- Common earthing point in the breaker cabinet of a 400 V generator. The neutral link, the frame's strap and at least three site conductors meet here.
- All come with M10 lugs; link and strap are 120 mm².
- It sits flat against the cabinet's steel back, fixed by two M10 bolts from behind, 360 mm apart. Datum: midway between them.
- The back is 2 mm thick and painted on both faces. It has seven 11 mm holes in a row, 60 mm apart, the middle one at the datum.
- The neutral link arrives 120 mm left of the datum.
- The cabinet is 696 mm wide inside.
- Worst case: 13 kA earth fault for one second.
- Nuts behind the panel can't be reached once it is installed.
- Damp air; contact faces must stay good for years.
- 60 a year.

The fault sets the least section. For bare copper, 13,000 A for one second needs about 13,000 / 159 = 82 mm². A 40 × 10 bar keeps 300 mm² beside a 10 mm hole, so the choice rests on lug width and thread depth rather than heat.

I saw it from ETP copper flat, 400 mm long, then tap and tin it. Tin keeps the contact faces sound in damp air.

Seven M10 threads stand 60 mm apart, from -180 to 180. The outer two take the fixing bolts, and the frame's strap shares one of these behind the panel; that path, through bolt and panel, is to be tested. The thread at -120 takes the neutral link, and four stay free for the site. At 60 mm, neighbouring lugs don't touch.

As drawn, the strap's path falls short. Paint lies between lug and panel and between panel and bar, so a fault to the frame may have only the bolt. In steel, 13,000 A for one second needs about 13,000 / 58 = 224 mm²; an M10 bolt has 58 mm². So I ask the cabinet's designer to mask the panel before painting, on both faces, 40 mm across, round the hole at 180, where the strap is bolted on. When the bar is fitted, the bare steel is brushed bright and coated with contact grease against the damp. Even a lug 25 mm wide then bears on about 400 mm² of panel. The test is still to be done.

The holes are tapped, so no nut is needed behind the panel. That is also why the bar is 10 mm thick: it gives one bolt diameter of thread.

The part in CadQuery (millimetres):

```python
"""Earth bar."""

import cadquery as cq

EARTH_BAR_BOLT = 180  # the frame's strap shares the bolt at +180, where the panel must be bare on both faces
EARTH_BAR_HOLES = range(-EARTH_BAR_BOLT, EARTH_BAR_BOLT + 1, 60)

bar = (
    cq.Workplane("XZ")
    .rect(2 * (EARTH_BAR_BOLT + 20), 40)
    .pushPoints([(x, 0) for x in EARTH_BAR_HOLES])
    .circle(10 / 2)
    .extrude(10)
)

result = bar
```
